A print head of about 0.25 kg rolls sideways along this beam on four V wheels, two on each of two opposite faces. The wheels are 24.4 mm in diameter, with 45° flanks either side of a 5.8 mm flat, and stand 38 mm apart along the beam; their axles on the two faces lie 41.3 mm apart. Both ends butt against metal spacers, 264 mm apart. Each spacer has two keys, 5.9 mm wide and 3 mm long, centred 8 mm either side of the beam's axis, and is drawn up by a central M5 screw. The head must not sag by more than a few hundredths of a millimetre. 100 a year.

Wheels, keys and end screws all match one stock item: 20 mm V-slot profile in 6063-T6. It is sawn to 264 mm and tapped M5, 14 mm deep, in the core at both ends. No other machining is needed.

The slot is 6 mm wide, so the 5.9 mm keys enter its open ends and stop the beam from turning about its single screw.

The slot's edges are bevelled 1.4 mm at 45°. That gives each wheel flank a track about 2 mm wide, and the wheel's flat sinks 1.5 mm below the face, so the wheels also guide the head sideways.

The section's second moment is about 7,000 mm⁴. With the head in the middle, the beam sags 2.5 x 264³ / (48 x 69,000 x 7,000) = 0.002 mm. A larger profile would only add moving mass.

The part in OpenSCAD (millimetres):

```openscad
// X beam.

$fn = 96;

M5_CORE = 4.2;
PROFILE = 20;
HALF = PROFILE / 2;
SLOT = 6;
LIP = 1.8;
CHAMBER = 11;
CHAMBER_WALL = 1.6;
SLOT_DEPTH = 6.1;
BEAM_VEE = 1.4;
END_THREAD = 14;
BEAM_LENGTH = 264;
CORNER = 1;
eps = 0.01;

module profile_section(vee) {
    flank = SLOT_DEPTH - LIP - CHAMBER_WALL;
    side = [
        [SLOT / 2 + vee, HALF + eps],
        [SLOT / 2 + vee, HALF],
        [SLOT / 2, HALF - vee],
        [SLOT / 2, HALF - LIP],
        [CHAMBER / 2, HALF - LIP],
        [CHAMBER / 2, HALF - LIP - CHAMBER_WALL],
        [CHAMBER / 2 - flank, HALF - SLOT_DEPTH]
    ];
    other_side = [for (i = [len(side) - 1 : -1 : 0]) [-side[i][0], side[i][1]]];

    difference() {
        offset(r = CORNER)
            square(PROFILE - 2 * CORNER, center = true);
        for (a = [0 : 90 : 270])
            rotate(a)
                polygon(concat(side, other_side));
        circle(d = M5_CORE);
    }
}

difference() {
    linear_extrude(BEAM_LENGTH)
        profile_section(BEAM_VEE);
    for (z = [-eps, BEAM_LENGTH - END_THREAD])
        translate([0, 0, z])
            cylinder(d = 5, h = END_THREAD + eps);
}
```
